- Guides the locking pin of a brake close to the toothed disc that it catches. One design must serve two brake sizes.
- Datum: the carrier's face and the pin's axis, square to it. "Out" means away from the motor shaft, which is 22 or 28 mm from the pin.
- Pin: 5 mm across, 10 mm long. Its tip moves between 4.9 and 2.4 mm above the face.
- Disc: spins between 2.4 and 4.4 mm above the face, and reaches 2 mm out past the pin's axis. It pushes the pin sideways with up to 57 N.
- Carrier: two 3 mm dowels, 6.2 mm out and 3.2 mm to each side, 5 mm proud; two M3 threads, 6.2 mm out and 8.5 mm to each side.
- The solenoid's foot rests on the guide 11.5 mm above the face, under the same screws.
- On the smaller brake the housing's wall is 34 mm from the shaft.
- 30,000 a year.

The pin has to be held right above the disc, while the foot can stand only outside it. So the piece is a bracket: a foot from 2.8 to 9.6 mm out, and above 5 mm a nose that reaches back over the disc to the pin. That leaves 0.8 mm beside the disc and 0.6 mm above it.

The bore guides the pin over 6.5 mm, down to the nose's underside, so the 57 N acts only about 1.6 mm below its support. The bore is reamed to 5.03 mm. Two dowels take the side load, and the screws only clamp.

Milling this shape 30,000 times a year would be dear. All its walls and holes run one way and it has just two levels, so it can be pressed from steel powder and sintered. Only the pin's and dowels' bores are drilled and reamed, together in a jig. The foot's outer corners are rounded by 3.3 mm, which keeps them within 33 mm of the smaller brake's shaft.

The part in CadQuery (millimetres):

```python
"""Pin guide."""

from math import radians, tan
import cadquery as cq

BRAKE_PIN_D = 5
PIN_GUIDE = (5, 11.5)  # the pin's bore, above the carrier
PIN_GUIDE_FOOT, PIN_GUIDE_HALF, PIN_GUIDE_NOSE = (2.8, 9.6), 11.8, 5
SOLENOID_SCREW, GUIDE_DOWEL = (6.2, 8.5), (6.2, 3.2)  # outward from the pin, and to each side
KEY_D = 3
M3_CLEAR = 3.4


def flanking(x, y):
    return [(x, side * y) for side in (1, -1)]


def pin_guide_corners():
    (inner, outer), half, nose = PIN_GUIDE_FOOT, PIN_GUIDE_HALF, PIN_GUIDE_NOSE
    side = [(-nose, nose, nose / 2), (inner - 4, nose, 2), (inner - 2, nose + 2, 1), (inner - 2, half, 1.5), (outer, half, 3.3)]
    return [*side, *((x, -y, r) for x, y, r in side[::-1])]


def pin_guide_blank():
    """It stands outside the toothed disc, and reaches over it to the pin."""
    low, high = PIN_GUIDE
    corners = pin_guide_corners()
    piece = cq.Workplane("XY").polyline([(x, y) for x, y, _ in corners]).close().extrude(high)
    for x, y, r in corners:
        piece = piece.edges(cq.selectors.NearestToPointSelector((x, y, high / 2))).fillet(r)
    under = (
        cq.Workplane("XY")
        .box(20, 4 * PIN_GUIDE_HALF, low, centered=(False, True, False))
        .translate((PIN_GUIDE_FOOT[0] - 20, 0, 0))
    )
    return (
        piece.cut(under)
        .faces(">Z").workplane(origin=(0, 0, high))
        .pushPoints(flanking(*SOLENOID_SCREW))
        .hole(M3_CLEAR)
    )


def dowel_bore():
    """A reamed blind hole, with the deeper drill that goes first."""
    d, depth, sink = KEY_D + 0.02, 5.5, KEY_D + 0.6
    r, drill_r, deep = d / 2, round(d - 0.2, 1) / 2, depth + 0.6
    return (
        cq.Workplane("XZ")
        .polyline([
            (0, 0), (sink / 2, 0), (r, sink / 2 - r), (r, depth),
            (drill_r, depth), (drill_r, deep), (0, deep + drill_r * tan(radians(20))),
        ])
        .close()
        .revolve(360, (0, 0, 0), (0, 1, 0))
    )


piece = (
    pin_guide_blank()
    .faces(">Z").workplane(origin=(0, 0, PIN_GUIDE[1]))
    .pushPoints([(0, 0)])
    .cskHole(BRAKE_PIN_D + 0.03, BRAKE_PIN_D + 0.6, 90)
)
for x, y in flanking(*GUIDE_DOWEL):
    piece = piece.cut(dowel_bore().translate((x, y, 0)))

result = piece
```
